- Yearly need: 300.
- This is the large wheel of a 4:1 spur stage between a servo motor and a robot's base reducer.
- Pinion: 22 teeth, module 2, 20° pressure angle, 18 mm wide, on an axis 110 mm away. It spans from 1 mm below the datum to 17 mm above it.
- The datum is the flange face of the reducer's input gear. That flange is 116 mm across and has an 80 mm spigot rising through the wheel. The wheel is fastened to this flange from above, by six M6 threads in it, 12 mm deep on a 100 mm circle.
- The wheel enters its chamber from below, through a bore 188 mm in diameter. At the wheel's height the chamber is 268 mm across. Its roof over the wheel lies 22 mm above the datum.
- Torque at the wheel: 32 N m in work, 85 N m at peak, in both directions. Speed: up to 1,200 rpm.
- It runs in grease and should last as long as the reducer.

A ratio of 4 on the 22-tooth pinion gives 88 teeth, and (22 + 88) × 2 / 2 is the required 110 mm. Over the tips the wheel measures 180 mm, which leaves 4 mm all round in the bore through which it enters.

At peak the teeth carry 85 / 0.088 = 970 N. With a face 16 mm wide and a form factor of 2.2, the root sees about 70 MPa. Wear decides, not strength, so the wheel is hobbed in 16MnCr5 and case-hardened. The face is 2 mm narrower than the pinion's, so small errors in height never shorten the contact.

The 80 mm bore is ground after hardening, because it centres the wheel on the spigot. Six 6.6 mm holes on a 100 mm circle take M6 screws. A recess 150 mm across leaves a 9 mm web. Its 7 mm depth hides the 6 mm screw heads below the rim, and it removes weight that the motor would have to accelerate.

The part in build123d (millimetres):

```python
"""J1 wheel."""

import math
from collections import namedtuple
from dataclasses import dataclass
from itertools import pairwise
from build123d import *

X, Y, Z = Vector(1, 0, 0), Vector(0, 1, 0), Vector(0, 0, 1)
PITCH = {3: 0.5, 4: 0.7, 5: 0.8, 6: 1, 8: 1.25, 10: 1.5, 12: 1.75, 16: 2}
CLEARANCE = {3: 3.4, 4: 4.5, 5: 5.5, 6: 6.6, 8: 9, 10: 11, 12: 13.5, 16: 17.5}
KEYWAY = {2: 1, 3: 1.4, 4: 1.8, 5: 2.3, 6: 2.8, 8: 3.3}  # DIN 6885: depth in the hub by width


def site(at, out, toward=None):
    """The plane of a face at a point, looking out of the metal."""
    return Plane(Vector(at), x_dir=toward or (Y if abs(out.X) > 0.9 else X), z_dir=out)


def seat(at, out, toward=None):
    return Location(site(at, out, toward))


def circle_of(at, out, across, count, start=0.0):
    turns = [math.radians(start + k * 360 / count) for k in range(count)]
    return [site(at, out).from_local_coords((across / 2 * math.cos(t), across / 2 * math.sin(t))) for t in turns]


def outline(points, radius=0, plane=Plane.XY):
    """A polygon with round corners; a point's third number is its own radius."""
    clockwise = sum(a[0] * b[1] - a[1] * b[0] for a, b in pairwise([*points, points[0]])) < 0
    with BuildSketch(plane) as sketch:
        Polygon(*(p[:2] for p in points[::-1 if clockwise else 1]), align=None)
        for p in points:
            if r := p[2] if len(p) > 2 else radius:
                fillet(sketch.vertices().sort_by_distance((*p[:2], 0))[0], r)
    return sketch.sketch


def spun(points, at=(0, 0, 0), out=Z):
    """A round body from points (radius, height, corner radius) about an axis."""
    return seat(at, out) * Solid.revolve(outline(points, plane=Plane.XZ).face(), 360, Axis.Z)


def staircase(steps, start=0):
    ends = [start, *(z for _, z in steps)]
    return [(d / 2, z) for (d, _), span in zip(steps, pairwise(ends)) for z in span]


@dataclass
class Turned:
    """Half section of a turned piece: steps (diameter, up to z) outside and inside, with all edges chamfered."""

    outside: list
    inside: list = ()
    edge: float = 0.5
    start: float = 0

    @property
    def end(self):
        return self.outside[-1][1]

    def points(self):
        ring = [Vector(p) for p in staircase(self.outside, self.start) + staircase(self.inside or [(0, self.end)], self.start)[::-1]]
        points = []
        for a, b, c in zip(ring[-1:] + ring[:-1], ring, ring[1:] + ring[:1]):
            size = min(self.edge, 0.4 * (a - b).length, 0.4 * (c - b).length)
            broken = size > 0.1 and b.X > 0 and (b - a).cross(c - b).Z > 0
            points += [b + (p - b).normalized() * size for p in (a, c)] if broken else [b]
        return [(p.X, p.Y) for p in points]

    def section(self):
        return outline(self.points(), plane=Plane.XZ)


@dataclass
class Holes:
    """Drilled, reamed or tapped holes. A thread is drawn at its major diameter, depth deep."""

    name: str
    points: list
    out: Vector
    d: float
    depth: float
    tapped: bool = False
    reamed: bool = False

    def drill(self):
        if self.tapped:
            return round(self.d - PITCH[self.d], 1), self.depth + 3 * PITCH[self.d]
        return (round(self.d - 0.2, 1), self.depth + 1) if self.reamed else (self.d, self.depth)

    def solids(self):
        d, depth = self.drill()
        step = [(self.d / 2, -self.depth), (d / 2, -self.depth)] if d < self.d else []
        hole = spun([(0, 0), (self.d / 2, 0), *step, (d / 2, -depth), (0, -depth - d / 2 * math.tan(math.radians(20)))])
        return [seat(p, self.out) * hole for p in self.points]


def machine(cuts):
    """Takes the machined features out of the part that is being built."""
    for cut in cuts:
        add(cut.solids(), mode=Mode.SUBTRACT, clean=False)


def keyway(bore, width, z0, z1):
    return Pos(0, -width / 2, z0) * Solid.make_box(bore / 2 + KEYWAY[width], width, z1 - z0)


Gear = namedtuple("Gear", "module teeth wide bore key hub long recess", defaults=[None])  # recess: (diameter, web left under it)
BACKLASH = 0.06  # of the module, on each wheel


def tooth_outline(g):
    """Involute teeth of 20 degrees, with a gap on X."""
    pitch = g.module * g.teeth / 2
    base, root, tip = pitch * math.cos(math.radians(20)), pitch - 1.25 * g.module, pitch + g.module

    def involute(r):
        angle = math.acos(min(base / r, 1))
        return math.tan(angle) - angle

    def spot(r, side, gap, less=0.0):
        half = (math.pi / 2 + BACKLASH) / g.teeth + involute(r) - involute(pitch) - less / r
        turn = 2 * math.pi * gap / g.teeth + side * half
        return Vector(r * math.cos(turn), r * math.sin(turn))

    foot, edges = max(base, root + 0.35 * g.module), []
    for gap in range(g.teeth):
        left, right = ([spot(root, side, gap, 0.15 * g.module), *(spot(r, side, gap) for r in (foot, (foot + tip) / 2, tip))] for side in (-1, 1))
        edges += [Edge.make_three_point_arc(*left[:0:-1]), *(Edge.make_line(a, b) for a, b in pairwise([left[1], left[0], *right[:2]])),
                  Edge.make_three_point_arc(*right[1:]), Edge.make_line(right[3], spot(tip, -1, gap + 1))]
    return Face(Wire(edges))


def gear_blank(g, stock=0):
    bore = [(g.bore - stock, g.recess[1]), (g.recess[0], g.long)] if g.recess else [(g.bore - stock, g.long)]
    return Turned([(g.module * (g.teeth + 2), g.wide), *([(g.hub, g.long)] if g.hub else [])], bore, 0.3)


J1_WHEEL = Gear(2, 88, 16, 80, 0, 0, 16, (150, 9))
J1_WHEEL_PCD = 100
J1_WHEEL_HOLES = Holes("Screw holes", circle_of((0, 0, 0), -Z, J1_WHEEL_PCD, 6), -Z, CLEARANCE[6], 12)
g = J1_WHEEL
cuts = [J1_WHEEL_HOLES]

blank = gear_blank(g)
with BuildPart() as gear:
    extrude(tooth_outline(g), g.long + 1, both=True)
    revolve(Turned([(blank.outside[0][0] + 2, g.wide), *blank.outside[1:]], blank.inside, blank.edge).section(), Axis.Z, mode=Mode.INTERSECT)
    if g.key:
        add(keyway(g.bore, g.key, 0, g.long), mode=Mode.SUBTRACT)
    machine(cuts)

result = gear.part
```
